In the nose of a small electric aircraft a battery stands on a plywood tray. In a hard landing it must not slide forward into the motor controller. Heights are from the tray's top, widths from the centreline.

- The battery weighs 1.1 kg and is 146 mm wide, 50 mm long and 68 mm high, on 2 mm pads. Landing shock is 5 g forward.
- Two straps, 20 x 1.2 mm, lie on the tray 37 mm either side of the centre. They pass forward under this part, then back over its top and the battery.
- The tray is 3 mm thick, with slots of 10.3 x 3.3 mm at 61 mm either side.
- Two braces stand against the front face, 23.5 mm either side and 19 mm high.
- The motor controller, 28 mm wide, is stuck on the front face between them, and covers heights 1 to 43 mm.
- The nose's walls are 142 mm apart here.
- One per aircraft, 1,200 a year.

At 5 g the battery pushes with 1.1 x 9.81 x 5 = 54 N. Its centre is 36 mm above the tray, so a low sill would let it tip over. I make an upright plate 45 mm high, which catches it above the centre and also gives the controller's whole height a backing.

It is 140 mm wide, just inside the nose's walls. Two tabs drop into the tray's slots, and the braces back the middle. That is enough support for 3 mm birch plywood.

Two slots in the lower edge, 22 x 2.5 mm, let the straps through flat on the tray, so they can be drawn out and renewed. The upper corners are cut off at 45 degrees, 22.5 mm each way. The 95 mm that remain on top are just wide enough for both straps to lie on. The plate is laser-cut, with tabs and slots in the same pass.

The model, in FreeCAD:

```python
"""Battery stop. Holds the battery in a landing, and carries the motor controller on its front; the straps pass under it"""

import FreeCAD as App
import Part
from FreeCAD import Vector

PLY = 3
STRAP_WIDTH = 20
TRAY_TAB = 20
TRAY_TAB_X = 61
BATTERY_STRAP_X = 37
STRAP_SLOT = (STRAP_WIDTH + 2, 2.5)
BATTERY_STOP = (140, 45)

width, height = BATTERY_STOP
corner = height / 2
outline = Part.makePolygon([
    Vector(-width / 2, 0, 0),
    Vector(width / 2, 0, 0),
    Vector(width / 2, 0, height - corner),
    Vector(width / 2 - corner, 0, height),
    Vector(-width / 2 + corner, 0, height),
    Vector(-width / 2, 0, height - corner),
    Vector(-width / 2, 0, 0),
])
stop = Part.Face(outline).extrude(Vector(0, PLY, 0))

tabs = [
    Part.makeBox(TRAY_TAB / 2, PLY, PLY, Vector(x - TRAY_TAB / 4, 0, -PLY))
    for x in (-TRAY_TAB_X, TRAY_TAB_X)
]
slots = [
    Part.makeBox(STRAP_SLOT[0], PLY, STRAP_SLOT[1], Vector(x - STRAP_SLOT[0] / 2, 0, 0))
    for x in (-BATTERY_STRAP_X, BATTERY_STRAP_X)
]
stop = stop.multiFuse(tabs).cut(slots).removeSplitter()

result = stop
Part.show(result)
```
